- Main frame of a 0.75 kg three-wheeled robot car. Datum: floor under the rear axle's middle; x rearward, y across, z up.
- Two gear motors: mounting faces at y ±51, bodies 18.7 inward. Shafts at x 0, z 33.5; M3 screws at x 20.5, z 33.5 ±8.75; a 4 mm boss at x 11.25, 1.8 proud. A 9 mm wheel hub surrounds each shaft up to y 52.3; rims begin at y 56.3.
- Battery holder 76 x 60 x 20.5 hangs at z 58, centred on x −21; M3 screws at y ±19.4.
- Circuit board on M3 standoffs from z 60: x −54 and 36, y ±38.
- Servo standoffs, M3: x −98, y ±16, from z 60.
- Neck: two upright plates, 16 apart inside, with rearward-open slots at z 58 to 60.2 ending at x −104.2; M3 screws at x −98.5 and −89.5.
- A plug 17.1 x 4.7 must pass upward at x −66.
- Worst load: 66 N rearward at z 29, through the neck.
- Indoor use; 400 a year.

One folded sheet can hold the motors upright and everything else level. I use 2 mm 5052-H32, which takes a 2 mm inside bend, laser-cut with both flanges folded down and then anodised.

The deck is 110 long and 106 wide over the flanges, which puts their inner faces at y ±51 for the gearboxes. The flanges reach down to z 21, below the lower motor screws. A 14 mm hole gives the 9 mm hub 2.5 mm all round.

In front the deck narrows to a tongue 50 wide that ends at x −104 and slides into the neck's slots. The plug needs a slot of 20 x 8, set across the tongue, which leaves 30 mm of metal there. The shock bends that section with 66 × 30 = 1,980 N mm, so 1,980 / (30 × 2² / 6) = 99 MPa, about half the alloy's yield.

The model, in CadQuery:

```python
"""Chassis."""

import cadquery as cq

PLATE = 2
M3_CLEAR = 3.4
SIDES = (-1, 1)  # left, right
DECK_Z, DECK_FRONT, DECK_REAR, DECK_HALF, BEND_R = 60, -65, 45, 53, 2
UNDER_DECK = DECK_Z - PLATE
FLANGE_Z, SKIRT_Z, ARCH_X = 21, 48.5, -30
TONGUE_X, TONGUE_HALF, TONGUE_R = -104, 25, 10
WIRE_SLOT_X, WIRE_SLOT = -66, (20, 8)  # passes a six-way plug
LEAF = [(1, 27, 0.8), (19, 26.5, 6), (32.5, 36.8, 0.8), (24, 42, 4), (9, 35, 10)]  # window in the deck
SPARE_HOLES = [(-1, 9 * s) for s in SIDES]
HUB_HOLE, NUB_HOLE, HOOK_X, HOOK_WINDOW = 14, 4.5, 33, (4, 7)
DECK_POSTS = [(x, 38 * s) for x in (-54, 36) for s in SIDES]
SERVO_POSTS = [(-98, 16 * s) for s in SIDES]
NECK_BOLTS = [(-98.5, 0), (-89.5, 0)]
AXLE_Z = 33.5
MOTOR_BOLT_X, MOTOR_BOLT_PITCH = 20.5, 17.5
LAYSHAFT_X = 11.25
CELL_PITCH = 19.4
HOLDER_X = -21
HOLDER_SCREWS = [(HOLDER_X, CELL_PITCH * s) for s in SIDES]


def both_sides(half):
    """The corners of an outline that is symmetric about y = 0."""
    return half + [(x, -y, *r) for x, y, *r in reversed(half) if y]


def outline(corners):
    """A sketch through corners (x, y) or (x, y, radius)."""
    points = [c[:2] for c in corners]
    sketch = cq.Sketch().polygon(points + points[:1])
    for x, y, *radius in corners:
        if radius:
            sketch.reset().vertices(cq.selectors.NearestToPointSelector((x, y, 0))).fillet(radius[0])
    return sketch.reset()


def drilled(corners, *holes):
    """That outline, less holes (diameter, places)."""
    sketch = outline(corners)
    for d, places in holes:
        sketch.push(places).circle(d / 2, mode="s").reset()
    return sketch


def make_deck():
    """The level part of the chassis, between its two bends."""
    half = [(TONGUE_X, TONGUE_HALF, TONGUE_R), (DECK_FRONT, TONGUE_HALF, 3), (DECK_FRONT, edge), (DECK_REAR, edge)]
    holes = DECK_POSTS + SERVO_POSTS + NECK_BOLTS + HOLDER_SCREWS + SPARE_HOLES
    plane = cq.Workplane("XY", origin=(0, 0, UNDER_DECK))
    deck = plane.placeSketch(drilled(both_sides(half), (M3_CLEAR, holes))).extrude(PLATE)
    wire_slot = (
        cq.Workplane("XY", origin=(WIRE_SLOT_X, 0, UNDER_DECK))
        .slot2D(*WIRE_SLOT, 90)
        .extrude(PLATE)
    )
    deck = deck.cut(wire_slot)
    for side in SIDES:
        leaf = outline([(x, y * side, r) for x, y, r in LEAF])
        deck = deck.cut(cq.Workplane("XY", origin=(0, 0, UNDER_DECK)).placeSketch(leaf).extrude(PLATE))
    return deck


def make_bend():
    """The quarter round between the deck and a flange."""
    origin = (DECK_FRONT, edge, centre)
    length = DECK_REAR - DECK_FRONT
    quarter = (
        cq.Workplane("YZ", origin=origin)
        .rect(BEND_R + PLATE, BEND_R + PLATE, centered=False)
        .extrude(length)
    )
    return (
        cq.Workplane("YZ", origin=origin)
        .circle(BEND_R + PLATE)
        .circle(BEND_R)
        .extrude(length)
        .intersect(quarter)
    )


def make_flange():
    """A flange below its bend."""
    corners = [(DECK_FRONT, centre), (DECK_FRONT, SKIRT_Z, 2), (ARCH_X - 2, SKIRT_Z - 2, 22), (ARCH_X, FLANGE_Z, 2), (DECK_REAR, FLANGE_Z, 8), (DECK_REAR, centre)]
    bolts = [(MOTOR_BOLT_X, AXLE_Z + s * MOTOR_BOLT_PITCH / 2) for s in SIDES]
    sketch = drilled(corners, (HUB_HOLE, [(0, AXLE_Z)]), (NUB_HOLE, [(LAYSHAFT_X, AXLE_Z)]), (M3_CLEAR, bolts))
    hook_window = (
        cq.Workplane("XZ", origin=(HOOK_X, DECK_HALF, AXLE_Z))
        .rect(*HOOK_WINDOW)
        .extrude(PLATE)
        .edges("|Y")
        .fillet(1)
    )
    return (
        cq.Workplane("XZ", origin=(0, DECK_HALF, 0))
        .placeSketch(sketch)
        .extrude(PLATE)
        .cut(hook_window)
    )


edge, centre = DECK_HALF - PLATE - BEND_R, UNDER_DECK - BEND_R
side_wall = make_bend().union(make_flange())

result = make_deck().union(side_wall).union(side_wall.mirror("XZ"))
```
